An air cylinder has to be fixed on top of a valve's yoke whose bolt pattern is turned 45° from its own, and this part joins the two. From the cylinder's axis, four M8 tie rods on a 73 mm square come down through the part to nuts underneath, while the yoke offers four M8 threads on a 76 mm circle, in line with the middles of the square's sides. The cylinder's 94 mm square cap must sit flat on top, and its 43.9 mm boss, 23 mm long, has to pass through and enter the yoke's 44 mm register by at least 10 mm; the thrust pulls cylinder and yoke apart with up to 4.0 kN, outdoors in the wet, on 800 valves a year.

The boss leaves at most 13 mm between cap and yoke, and 12.7 mm steel plate fits that. Laser cutting gives the outline and the holes, countersinks are added, and paint protects it from the wet.

Each tie rod pulls up with 1.0 kN, 24.7 mm outside the line through the two nearest yoke screws. Across that line about 51 mm of width is left between and beside the countersinks, so the bending stress is 24 700/(51 × 12.7²/6) = 18 N/mm².

The yoke screws are countersunk, because the cap sits directly over them. Their 18.4 mm countersinks reach 47.2 mm from the axis. A plate as wide as the cap ends at 47 mm and would be cut through at the edge, so I make it 100 mm square.

The middle hole is 45 mm. It clears the boss by about 0.5 mm all round, and so leaves the centring to the yoke's register. The 9 mm holes for tie rods and screws are plain clearance holes.

The model, in CadQuery:

```python
"""Adapter plate."""

import cadquery as cq

EDGE_R = 1.5
M8_CLEAR = 9
LOBE_CIRCLE = 76
ADAPTER_W = 100
ADAPTER_T = 12.7
ADAPTER_R = 3
ADAPTER_HOLE = 45
SINK_D = 18.4
TIE_PITCH = 73
TIES = [(x * TIE_PITCH / 2, y * TIE_PITCH / 2) for x, y in ((1, 1), (-1, 1), (-1, -1), (1, -1))]
LOBES = [(x * LOBE_CIRCLE / 2, y * LOBE_CIRCLE / 2) for x, y in ((1, 0), (0, 1), (-1, 0), (0, -1))]

plate = (
    cq.Workplane("XY")
    .rect(ADAPTER_W, ADAPTER_W)
    .extrude(ADAPTER_T)
    .edges("|Z")
    .fillet(ADAPTER_R)
    .faces("|Z")
    .edges()
    .fillet(EDGE_R)
    .faces(">Z")
    .workplane(origin=(0, 0, 0))
    .hole(ADAPTER_HOLE)
    .pushPoints(TIES)
    .hole(M8_CLEAR)
    .pushPoints(LOBES)
    .cskHole(M8_CLEAR, SINK_D, 90)
)

result = plate
```
